Under the body of a 27.5 g folding quadcopter hangs a pouch battery of 20 x 27 x 7 mm and 6.8 g. Design what holds it there and also closes the nose below the camera.

Heights are in mm from the ground, origin at the body's centre, nose toward -y. The body's underside is at 10.7 and its front at y = -16.3. It has screw points for 1.4 screws at (12.9, -6.5) and (-12.9, 6.5), and 1.6 locating holes at (12.9, 6.5) and (-12.9, -6.5). The battery's underside lies at 5.3; leave 2.3 in front of it for padding. It stands up to 12.3 through a window in the body's floor, 21.1 wide and 28 long, centred at y = 0.1; its rear 6 mm, the taped end, is only 3.5 thick and stays below the floor. The nose is open up to the lens's axis at 15.5 and back to y = -15, between two hinge walls of radius 6.3 round (±17, -17). At the left one, x = -17, a rib 1.1 thick runs from (-11.6, -15.7) to (-9.8, -13.9), over the opening's full height. The lens barrel is 3.8 across and ends at y = -17.2; the body carries the upper half of a 6 mm ring round it.

A hard landing makes the battery push with 5 N. Users change it with a screwdriver. Yearly need: 100,000.

An open tray does both jobs if its front wall runs on upward. I mould it in black ABS with 1 mm walls, 1.1 mm at the ends. The inside is 20.8 mm wide at the floor, which leaves the pouch 0.4 mm a side, and long enough for the padding in front.

The sides stop at the body's underside. Only the front wall rises to 15.5 mm, hollowed at both edges to clear the hinge walls and the left one's rib. It carries the lower half of the lens ring, round a 4 mm bore. Since the ring is split at the lens's axis, the mould opens straight up and down. The ring ends at y = -17.4, 0.2 mm ahead of the barrel, and takes any knock first.

Four ears, 1 mm thick, reach out under the body. Two on one diagonal have holes for screws, and the other two carry 1.4 mm pins. Two screws are ample for 5 N and quick to undo.

CAD program (CadQuery, mm):

```python
"""Camera box."""

import math
import cadquery as cq

PIVOT = 17                                               # the four folding axes stand on a square of twice this
WALL = 1
DRAFT = 1
FINE_DRAFT = 0.7
PLAY = 0.1                                               # a side, between mouldings
BOX_Z = 4.3
FLOOR_Z = 10.7
SEAM_Z = 15.5
NOSE = 16.3
LENS_RING_D = 6
LENS_RING_Y = -17.4                                      # proud of the lens, to take knocks first
SKIRT_D = 12.6
LANE = (-2.85, 2.35)
STOP_RIB_X, STOP_RIB_T = (-7.3, -4.8), 1.1               # the rib at the left hinge wall, measured from its folding axis
BOX_W, BOX_R = 23.1, 1.2
BOX_END, BOX_WALL, END_WALL = 15.5, 1, 1.1
CELL_L = 27
CELL_Z = BOX_Z + BOX_WALL
BARREL_D, LENS_Y = 3.8, -17.2
CAMERA_Y0 = -14.6
CLEAR_D = 1.6
COUNTERBORE_D = 3
PIN_D = 1.4
MOUNT_X, MOUNT_Y = 12.9, 6.5
SCREWED = [(MOUNT_X, -MOUNT_Y), (-MOUNT_X, MOUNT_Y)]     # the box is screwed to the body here
PINNED = [(MOUNT_X, MOUNT_Y), (-MOUNT_X, -MOUNT_Y)]      # and located here


def lean(height, angle=DRAFT):
    """How far a drafted wall draws in over that height."""
    return height * math.tan(math.radians(angle))


def lens_ring():
    """The lower half of the ring round the lens."""
    r, back = LENS_RING_D / 2, -NOSE + 0.6
    return (
        cq.Workplane("XY", origin=(0, 0, SEAM_Z))
        .polyline([(0, LENS_RING_Y), (r - 0.3, LENS_RING_Y), (r, LENS_RING_Y + 0.3), (r, back), (0, back)])
        .close()
        .revolve(180, (0, 0), (0, 1))
    )


def lens_bore():
    return (
        cq.Workplane("XZ", origin=(0, LENS_Y - 1, SEAM_Z))
        .circle(BARREL_D / 2 + PLAY)
        .extrude(-(CAMERA_Y0 - LENS_Y + 1.5))
    )


def box_block(z, inset=0, end_inset=0):
    """The plan of the box at the seam, drawn down to z with draft."""
    plan = (
        cq.Sketch()
        .rect(BOX_W - 2 * inset, BOX_END + NOSE - 2 * end_inset)
        .vertices()
        .fillet(max(BOX_R - inset, 0.4))
    )
    return (
        cq.Workplane("XY", origin=(0, (BOX_END - NOSE) / 2, SEAM_Z))
        .placeSketch(plan)
        .extrude(z - SEAM_Z, taper=FINE_DRAFT)
    )


def skirt_reliefs():
    """The front wall stands between the two front hinge walls, and clears the left one's rib."""
    top = SEAM_Z + 1
    grow = lean(top - FLOOR_Z)
    r = SKIRT_D / 2 + PLAY
    skirt = (
        cq.Workplane("XZ")
        .polyline([(0, FLOOR_Z), (r, FLOOR_Z), (r + grow, top), (0, top)])
        .close()
        .revolve(360, (0, 0), (0, 1))
    )
    # origin on the pivot, +x along the open arm
    corner = cq.Plane(origin=(-PIVOT, -PIVOT, top), xDir=(-1, -1, 0), normal=(0, 0, 1))
    x0, x1 = STOP_RIB_X[0] - PLAY, STOP_RIB_X[1]
    rib = (
        cq.Workplane(corner)
        .center((x0 + x1) / 2, LANE[1] + STOP_RIB_T / 2)
        .rect(x1 - x0 + 2 * grow, STOP_RIB_T + 2 * PLAY + 2 * grow)
        .extrude(FLOOR_Z - top, taper=DRAFT)
    )
    return [skirt.translate((-PIVOT, -PIVOT, 0)), skirt.translate((PIVOT, -PIVOT, 0)), rib]


box = box_block(BOX_Z).faces("<Z").edges().fillet(0.6)
bay = box_block(CELL_Z, BOX_WALL, END_WALL).faces("<Z").edges().fillet(0.2)
box = box.cut(bay)

# only the front wall rises above the floor
front = -NOSE + END_WALL + 0.15
above_floor = (
    cq.Workplane("YZ")
    .polyline([
        (front, FLOOR_Z),
        (BOX_END + 1, FLOOR_Z),
        (BOX_END + 1, SEAM_Z + 1),
        (front - lean(SEAM_Z + 1 - FLOOR_Z, FINE_DRAFT), SEAM_Z + 1),
    ])
    .close()
    .extrude(BOX_W, both=True)
)
box = box.cut(above_floor)
for relief in skirt_reliefs():
    box = box.cut(relief)
box = box.union(lens_ring()).cut(lens_bore())

# ears: two take screws, two carry pins
ear_d = COUNTERBORE_D + 0.7
ears = (
    cq.Workplane("XY", origin=(0, 0, FLOOR_Z - WALL))
    .pushPoints([(0, MOUNT_Y), (0, -MOUNT_Y)])
    .slot2D(2 * MOUNT_X + ear_d, ear_d)
    .extrude(WALL)
    .cut(cq.Workplane("XY", origin=(0, 0, FLOOR_Z)).box(BOX_W - WALL, CELL_L, 4 * WALL))
)
screw_holes = (
    cq.Workplane("XY", origin=(0, 0, FLOOR_Z - WALL))
    .pushPoints(SCREWED)
    .circle(CLEAR_D / 2)
    .extrude(WALL)
)
box = box.union(ears).cut(screw_holes)

locating_pin = (
    cq.Workplane("XY", origin=(0, 0, FLOOR_Z))
    .circle(PIN_D / 2)
    .extrude(1.2)
    .faces(">Z")
    .chamfer(0.3)
)
for x, y in PINNED:
    box = box.union(locating_pin.translate((x, y, 0)))

result = box
```
